The lifting frame of a 1,500 kg pallet mover hangs on a cross shaft. Each fork has two equal pieces that hold this shaft; design that piece. Quantity: 800 a year.

Datum: the shaft's axis, y toward the fork tips.

- Shaft 35, in a pressed bush 39 outside and 14 long. It pushes each piece toward the body with about 12 kN.
- Welded to a back plate with its face at y 34, and under a cap plate 493 above the axis.
- At assembly, 20 mm pins pass sideways 300 and 471 above the axis, each with a keeper 24 wide that reaches 26 toward the body.
- On one piece a switch flag, 20 tall, is welded to the side at 333 above the axis.
- The body's wall comes as near as y -53; keep 25 free for a finger.

The shaft's force runs straight into the back plate, so a flat upright plate is enough: S355, plasma cut. At 15 mm it holds the whole 14 mm bush, which bears 12,000 / (35 × 14) = 24 MPa. The 39 seat is opened and bored in line after welding, so that one straight shaft fits all four plates.

Finger room sets the front edge. Round the bush the plate reaches to y -28, leaving 8.5 in front of the seat; shear there is 12,000 / (2 × 8.5 × 15) = 47 MPa. Higher up it steps back to y -14.

Two notches, 30 high and open to the front, let each pin pass with its keeper. They end at y 15, so 19 of plate still joins the parts above and below. The lower edge slopes up toward the body and ends in a 28 radius.

The part in FreeCAD (millimetres):

```python
"""Cheek."""

import FreeCAD as App
import Part
from FreeCAD import Vector

BACK_TOP = 585
CHEEK = 15
CHEEK_HALF = 34
CHEEK_BOTTOM = 45
CHEEK_FRONT, CHEEK_NOSE = -14, -28  # these keep a finger's 25 mm from the rear wall through the stroke
HEEL_PIN_Z = 92
UPPER_RISE = 300
SHAFT_BUSH = 39
HEAD_PIN = (0, 563)


def rounded(corners, start, end):
    """A polygon's prism; a corner with a third number is rounded to that radius."""
    points = [Vector(corner[0], corner[1], start) for corner in corners]
    solid = Part.Face(Part.makePolygon(points + points[:1])).extrude(Vector(0, 0, end - start))
    for corner in corners:
        if len(corner) == 3:
            middle = Vector(corner[0], corner[1], (start + end) / 2)
            edges = [e for e in solid.Edges if e.CenterOfMass.distanceToPoint(middle) < 1e-4]
            solid = solid.makeFillet(corner[2], edges)
    return solid


def slot(size, at, start, end):
    radius = size[1] / 2
    left, right = at[0] - size[0] / 2, at[0] + size[0] / 2
    low, high = at[1] - radius, at[1] + radius
    a = Vector(left + radius, low, start)
    b = Vector(right - radius, low, start)
    c = Vector(right - radius, high, start)
    d = Vector(left + radius, high, start)
    wire = Part.Wire([
        Part.LineSegment(a, b).toShape(),
        Part.Arc(b, Vector(right, at[1], start), c).toShape(),
        Part.LineSegment(c, d).toShape(),
        Part.Arc(d, Vector(left, at[1], start), a).toShape(),
    ])
    return Part.Face(wire).extrude(Vector(0, 0, end - start))


def make_cheek():
    """Upright that carries the cross shaft, with notches to let the two pins pass. Drawn with x toward the fork tips and y up; the origin lies 92 below the shaft's axis."""
    cheek = rounded([(CHEEK_NOSE, HEEL_PIN_Z - 30, 28), (CHEEK_HALF, CHEEK_BOTTOM), (CHEEK_HALF, BACK_TOP), (CHEEK_FRONT, BACK_TOP),
                     (CHEEK_FRONT, HEEL_PIN_Z + 45, 20), (CHEEK_NOSE, HEEL_PIN_Z + 20, 20)], -CHEEK / 2, CHEEK / 2)
    cheek = cheek.cut(Part.makeCylinder(SHAFT_BUSH / 2, CHEEK, Vector(0, HEEL_PIN_Z, -CHEEK / 2)))
    for z in (HEEL_PIN_Z + UPPER_RISE, HEAD_PIN[1]):
        cheek = cheek.cut(slot((60, 30), (-15, z), -CHEEK / 2, CHEEK / 2))
    return cheek.removeSplitter()


result = make_cheek()
Part.show(result)
```
